One turning axle in a toy crab must also shake its legs, through a sliding frame.
- Axle: steel, 1.5 mm in diameter with a knurled seat 2.6 mm long. The seat ends at a 1.8 mm collar with a conical shoulder, 0.15 mm high and long.
- The frame reaches down to the axle with an acetal fork. Its prongs stand 6.6 mm apart at the top and about 6.7 mm at axle height, and are at least 2.7 mm deep along the axle there.
- Stroke wanted: 1.6 mm each way, once a turn, up to 635 rpm, both directions.
- Room: a trough of 5.1 mm radius about the axle, 3.1 mm long.
- Loads: 10 mNm at stall; 26 N across the axle when a child forces a leg at the end of the stroke.
- Greased. Yearly need: 100,000.

A crank pin would need a second bearing part. A plain disc set off-centre on the axle fills the fork and gives the same motion.

The stroke sets the offset at 1.6 mm and the fork sets the diameter at 6.6 mm. The disc's far side then sweeps a radius of 1.6 + 3.3 = 4.9 mm, 0.2 mm inside the trough. On its thin side just under 1 mm is left outside the bore, enough for a press fit.

The bore is 1.47 mm, so the hub is stretched by 2% on the knurl. The knurl carries the stall torque. Lead-ins of 0.15 mm at both ends ease pressing and seat on the collar's cone.

Moulded acetal suits a small greased cam. The fork is acetal too, though, and like on like wears faster, so this pair depends on its grease. The disc is 2.6 mm wide, the full length of the seat, which spreads the 26 N.

The part in build123d (millimetres):

```python
"""Eccentric."""

from build123d import *

CUT = Mode.SUBTRACT
AXLE_D = 1.5
AXLE_CONE = 0.15
PRESS_STRAIN = 0.02  # of the acetal hubs on the axles' knurls
THROW = 1.6
ECCENTRIC_D = 6.6
ECCENTRIC_W = 2.6


def pins(places, d, z0, z1, mode=Mode.ADD):
    """Parallel pins or holes along Z."""
    add([Solid.make_cylinder(d / 2, z1 - z0, Plane((x, y, z0))) for x, y in places], mode=mode)


def turned(profile, mode=Mode.ADD, on=Plane.XY):
    """A body revolved about a plane's normal from points of radius and height."""
    add(on * Solid.revolve(Face(Wire.make_polygon([(r, 0, z) for r, z in profile])), 360, Axis.Z), mode=mode)


def led_in_bore(d, length, lead=AXLE_CONE):
    turned([(0, 0), (d / 2 + lead, 0), (d / 2, lead), (d / 2, length - lead), (d / 2 + lead, length), (0, length)], CUT)


def pressed_bore(shaft_d, length):
    led_in_bore(round(shaft_d * (1 - PRESS_STRAIN), 2), length)


with BuildPart() as eccentric:
    pins([(0, THROW)], ECCENTRIC_D, 0, ECCENTRIC_W)
    chamfer(eccentric.edges().filter_by(GeomType.CIRCLE).sort_by(Axis.Z)[-1], 0.2)
    pressed_bore(AXLE_D, ECCENTRIC_W)

result = eccentric.part
```
